This is the rolling element of a caged needle bearing for a two-stroke connecting rod. Eighteen share the load between a 34 mm crank pin and a 42 mm rod bore, both ground and at least 60 HRC. The worst-placed one takes about 4.2 kN at peak.

Using the element's own axis and mid-length as datum, its cage pocket is 4.12 mm wide and 17.07 mm long. The pocket's flanks guide it between 3.8 and 7.2 mm either side of mid-length, and beyond that the corners are relieved. It is pressed in once between steel lugs 3.91 to 3.95 mm apart, which must hold it afterwards.

At full speed it spins at 37,600 rpm in the pocket, in oil mist at up to 150 °C. Yearly need: 54,000.

The raceways fix the diameter at (42 − 34) / 2 = 4 mm, which also leaves at least 0.04 mm of overlap at the lugs. A length of 16.8 mm uses the pocket and keeps 0.27 mm of end play.

At 4.2 kN the contact pressure on the pin is about 2,350 MPa over the 15.4 mm between the edge radii. If only the straight middle 10 mm carried, it would be about 2,900 MPa, still under the 4,000 MPa at which bearing steel starts to dent. So I choose 100Cr6, hardened through to 60 to 64 HRC.

Outside the straight part the flank falls away 6 µm toward each end, which keeps load off the edges. The 0.7 mm edge radius starts 7.7 mm from mid-length, beyond the guiding flanks.

The plain shape suits cold heading from wire at this volume. Grinding all over and superfinishing follow, and each bearing's set is gauged into one 2 µm band to share the load.

The model, in CadQuery:

```python
"""Roller."""

import math

import cadquery as cq

PIN_D = 34
BORE_D = 42
ROLLER_D = (BORE_D - PIN_D) / 2
ROLLER_L = 16.8
ROLLER_EDGE = 0.7
CROWN = 0.006  # the flank falls away by this toward each end
STRAIGHT_L = 10  # between the crowns


def roller_flank():
    """From the roller's middle to one end face, as (r, z): straight, then crowned, then the rounded edge."""
    radius, end = ROLLER_D / 2, ROLLER_L / 2
    edge_r, edge_z = radius - CROWN - ROLLER_EDGE, end - ROLLER_EDGE
    bulge = ROLLER_EDGE * math.sqrt(0.5)
    return (
        cq.Workplane("XZ")
        .moveTo(radius, 0)
        .lineTo(radius, STRAIGHT_L / 2)
        .tangentArcPoint((radius - CROWN, edge_z), relative=False)
        .threePointArc((edge_r + bulge, edge_z + bulge), (edge_r, end))
    )


half = (
    roller_flank()
    .lineTo(0, ROLLER_L / 2)
    .lineTo(0, 0)
    .close()
    .revolve(360, (0, 0), (0, 1))
)

result = half.mirror("XY", union=True)
```
